- Carries the magnetic flux behind the magnets of a small outrunner's rotor, and locates them.
- Outside it: an aluminium bell with a 26 mm H7 seat, 5.5 mm deep, ending in a step. The ring must stay tight there at 120 °C.
- Inside it: fourteen equally spaced arc magnets, 3.3 mm wide, 5.2 mm long and 0.78 mm thick, bonded on. Their inner faces run at radius 11.2 mm, 0.2 mm from the stator.
- A dab of balancing putty needs a place between two magnets.
- Torque 0.083 N·m, up to 51,000 rpm.
- Make 12,000 a year.

Aluminium carries no flux, so the magnets need iron behind them. Mild steel does that well and is easy to turn from tube.

The outside is turned to 26.06 mm js7, which makes the loosest pair 0.029 mm tight, and nickel plating at least 2 µm thick brings that to about 0.033 mm. Warmed by 100 K, aluminium outgrows steel by 11.6e-6 x 100 x 26 = 0.030 mm, which leaves that pair only just tight at 120 °C. A 0.3 mm chamfer leads the ring in.

Fourteen shallow grooves space the magnets without a jig. They are 3.4 mm wide, 0.05 mm more than a magnet on each side, and reach radius 12 mm, which leaves 0.02 mm for adhesive. They are broached after boring. Behind them 1.03 mm of steel remains to carry the flux.

Between grooves the 23.6 mm bore stays whole, and the putty sticks there. At speed, magnets and putty are pressed outward against the ring, so the bond mainly has to hold them sideways. The ring is 5.5 mm high, the full depth of the seat.

The model, in FreeCAD:

```python
"""Flux ring."""

import math

import FreeCAD as App
import Part
from FreeCAD import Vector

LEAD_IN = 0.3
POLES = 14
FLUX_BORE, GROOVE_R, GROOVE_W, FLUX_H = 23.6, 12, 3.4, 5.5
FLUX_D = 26.06


def polar(radius, angle):
    return Vector(radius * math.cos(angle), radius * math.sin(angle), 0)


def flux_bore_sketch():
    """The ring's bore with a groove for each magnet."""
    bore_r = FLUX_BORE / 2
    pitch = 2 * math.pi / POLES
    # half the angle a groove spans, at its floor and at its mouth
    floor = math.asin(GROOVE_W / 2 / GROOVE_R)
    mouth = math.asin(GROOVE_W / 2 / bore_r)
    edges = []
    for i in range(POLES):
        a = i * pitch
        start, end = polar(bore_r, a - mouth), polar(bore_r, a + mouth)
        floor_start, floor_end = polar(GROOVE_R, a - floor), polar(GROOVE_R, a + floor)
        following = polar(bore_r, a + pitch - mouth)
        edges += [
            Part.LineSegment(start, floor_start).toShape(),
            Part.Arc(floor_start, polar(GROOVE_R, a), floor_end).toShape(),
            Part.LineSegment(floor_end, end).toShape(),
            Part.Arc(end, polar(bore_r, a + pitch / 2), following).toShape(),
        ]
    return Part.Face(Part.Wire(edges))


ring = Part.makeCylinder(FLUX_D / 2, FLUX_H)
top_edge = [e for e in ring.Edges if e.CenterOfMass.z > FLUX_H - 0.01]
ring = ring.makeChamfer(LEAD_IN, top_edge)
ring = ring.cut(flux_bore_sketch().extrude(Vector(0, 0, FLUX_H)))

result = ring
Part.show(result)
```
